- Closes the open top of the box round a front arm's root on a crop-spraying drone, and carries a satellite antenna. One on the left and one on the right, in mirrored places; 2,000 a year.
- Datum: the antenna's axis on the left side, X forward, Y outboard, in mm.
- The box has a flat rim, 3 wide. Its outer edge runs through (38, -34), (35.5, 18.6), (30.4, 25.1), (-28.7, 43.8), (-35.5, 40.7) and (-72, -40).
- Inboard, the canopy's edge runs from (-52, -18.8) to (38, -24.6) and must stay free.
- Two plastic towers, level with the rim, take 3.5 mm tapping screws at (27.1, -15.5) and (-41.7, 2.8).
- The antenna's mast has an M10 stud, an 18 mm foot and a 16 mm nut. Mast and antenna weigh about 40 g and stand 79 high.
- Crop-chemical mist, sun and daily hosing.

The cap has to cover a flat rim and hold a light mast upright, so a flat plate does it. I cut it by laser from 2 mm 5052 sheet, which stands the mist once anodised and needs no tool of its own.

The left and right boxes are mirror images. A flat plate without countersinks or bends can simply be turned over, so one cut shape serves both sides.

The outline follows the box's rim on its outer sides. Inboard it stops 0.6 to 1 mm short of the canopy, so the canopy comes off without touching the cap. The corners are rounded by 2 mm.

Two 3.8 mm holes pass the tapping screws with a little room for the towers' spread. The 10.2 mm hole passes the mast's stud, and foot and nut clamp the sheet between them. The mast weighs only 0.4 N, so the plate needs no rib.

The model, in OpenSCAD:

```openscad
// Root cap. Shuts a front arm's root box and carries an antenna; turned over, it serves on the right.
//
// X and Y are the drone's own, so the brief's datum, the antenna's axis, lies at (212, 217). Z = 0 is the underside, on the rim.

$fn = 96;
eps = 0.01;

FRONT_HINGE = [222, 287, 702];
FRONT_HEADING = 72.5;
SEAL_FACE = -37.4;
DRAFT = 1;
WING_BEVEL = 5;  // on the front wings' upright corners
RIM = 744;
SIDE = 177;
ROOT_CAP = 2;
TOWER = 15;
TOWER_WALL = 2.5;
ANTENNA = [212, 217];

function unit(v) = v / norm(v);

// A corner of the face that the front arm's root seals on, at the height of the rim.
function root_corner(across) =
    let (x = SEAL_FACE + (RIM - FRONT_HINGE[2]) * tan(DRAFT))
    [
        FRONT_HINGE[0] + x * cos(FRONT_HEADING) - across * sin(FRONT_HEADING),
        FRONT_HINGE[1] + x * sin(FRONT_HEADING) + across * cos(FRONT_HEADING)
    ];

FRONT_WING = [[250, 183], root_corner(-38), root_corner(34), [140, SIDE]];

// The two ends of the bevel on an outline's corner.
function bevelled(a, corner, b) =
    [for (end = [a, b]) corner + unit(end - corner) * WING_BEVEL];

FRONT_TIP = concat(
    bevelled(FRONT_WING[0], FRONT_WING[1], FRONT_WING[2]),
    bevelled(FRONT_WING[1], FRONT_WING[2], FRONT_WING[3])
);

// Where a tower stands that shares the wall from a to b.
function beside_wall(a, b, share) =
    let (along = unit(b - a))
    a + (b - a) * share + (TOWER / 2 + TOWER_WALL) * [-along[1], along[0]];

ROOT_CAP_SCREWS = [
    beside_wall(FRONT_WING[0], FRONT_WING[1], 0.33),
    beside_wall(FRONT_WING[2], FRONT_WING[3], 0.45)
];

module outline() {
    offset(r = 2)
        offset(delta = -2)
            polygon(concat([[249.5, 193.5]], FRONT_TIP, [[149.5, 199.5]]));
}

module hole(at, r) {
    translate([at[0], at[1], -eps])
        cylinder(h = ROOT_CAP + 2 * eps, r = r);
}

difference() {
    linear_extrude(height = ROOT_CAP)
        outline();
    for (at = ROOT_CAP_SCREWS)
        hole(at, 1.9);
    hole(ANTENNA, 5.1);
}
```
